- Task: stand between a step on a spindle shaft and the inner ring of the first rear bearing, and carry the nut's clamping force.
- Shaft: 25 mm journal, stepping up to only 26.8 mm. A relief groove 2 mm wide and 0.3 mm deep in the journal, right at the step, keeps the corner free of a radius.
- Bearing: 25 mm bore, inner ring 32.3 mm outside, edge chamfer 0.6 mm. Its face must stand 4.0 mm from the step.
- Around it, standing still: a wave spring with a 40 mm bore and a shim with a 37 mm bore.
- Speed: 24,000 rpm, in grease.
- Yearly need: 1,500.

Set straight against the step, the bearing would rest on a land 0.3 mm high, because its chamfer takes 0.6 of the 0.9 mm. This ring turns the low step into a proper shoulder.

Its own edges are broken by only 0.1 mm, so it bears on 0.8 mm of the step's height. On the other side its 31 mm outside supports the bearing's inner ring over 2.3 mm. It stays inside that ring's edge and clears the fixed shim by 3 mm.

The bore is 25.02 mm, to slide on the journal. I turn it from 100Cr6, harden it to 58 HRC so that the narrow contact doesn't bed in, and grind it to 4 mm with parallel faces. Faces out of parallel would tilt the bearing.

The part in CadQuery (millimetres):

```python
"""Rear ring."""

import cadquery as cq

SLIP = 0.02
REAR_BORE = 25
RING_D = 31
WAVE_L = 3
SHIM_T = 1

bore = REAR_BORE + SLIP
d = RING_D
length = WAVE_L + SHIM_T
edge = 0.1

result = (
    cq.Workplane("XY")
    .circle(d / 2)
    .circle(bore / 2)
    .extrude(length)
    .edges("%CIRCLE")
    .chamfer(edge)
)
```
